- Gives the end of a tubular tail spar a thread, so that the tail can be unscrewed from its boom.
- Spar: 6061 aluminium tube, 14 mm outside, 12 mm inside. The plug is bonded in flush with its end.
- Screw: M4 x 16, along the tube's axis. It first passes 4 mm of nylon.
- Load: the screw's preload, up to 1.2 kN, pulling the plug outwards. Air loads are small beside it.
- The screw comes out whenever the tail is taken apart.
- 60 a year.

Glue has to hold 1.2 kN, but it is the screw's 12 mm of thread that sets the length, with 4 mm to spare. At 11.9 mm across and 16 mm long, less the chamfers, the plug offers about 560 mm2. The shear is then 1,200 / 560 = 2.1 MPa, which leaves a structural epoxy plenty in hand. In a true 12 mm bore the diameter leaves 0.05 mm of glue all round. The bore of drawn tube can be a tenth or two off, though, and then the plug may not enter: ream any tight end to 12 mm, 17 mm deep, before bonding. A loose one only gets a thicker layer, which the epoxy fills.

The M4 thread runs right through. The screw reaches 12 mm in, three diameters, so threads in aluminium survive repeated use, and the open end lets the tap run out and trapped air escape.

It is turned from 6061-T6 bar, tapped and parted off. That is the same alloy as the tube, so there is no galvanic couple in the joint. A 0.5 mm chamfer at both ends lets it start into the tube without scraping off the glue.

The model, in FreeCAD:

```python
"""Spar plug."""

import FreeCAD as App
import Part
from FreeCAD import Vector

GLUE = 0.1  # off the diameter: a bond line of 0.05 all round
STAB_SPAR_D = 14
STAB_SPAR_WALL = 1
STAB_PLUG_L = 16


def stepped(steps, lead):
    """The outside of a turned piece, from (diameter, start, end) steps, with a lead-in at both ends."""
    corners = [(d / 2, z) for d, *ends in steps for z in ends]
    (r0, z0), (r1, z1) = corners[0], corners[-1]
    return [(r0 - lead, z0), (r0, z0 + lead), *corners[1:-1], (r1, z1 - lead), (r1 - lead, z1)]


SPAR_PLUG_OUTSIDE = stepped([(STAB_SPAR_D - 2 * STAB_SPAR_WALL - GLUE, 0, STAB_PLUG_L)], 0.5)
profile = [(2, 0), *SPAR_PLUG_OUTSIDE, (2, STAB_PLUG_L)]

points = [Vector(r, 0, z) for r, z in profile]
face = Part.Face(Part.makePolygon(points + points[:1]))
result = face.revolve(Vector(0, 0, 0), Vector(0, 0, 1), 360)
Part.show(result)
```
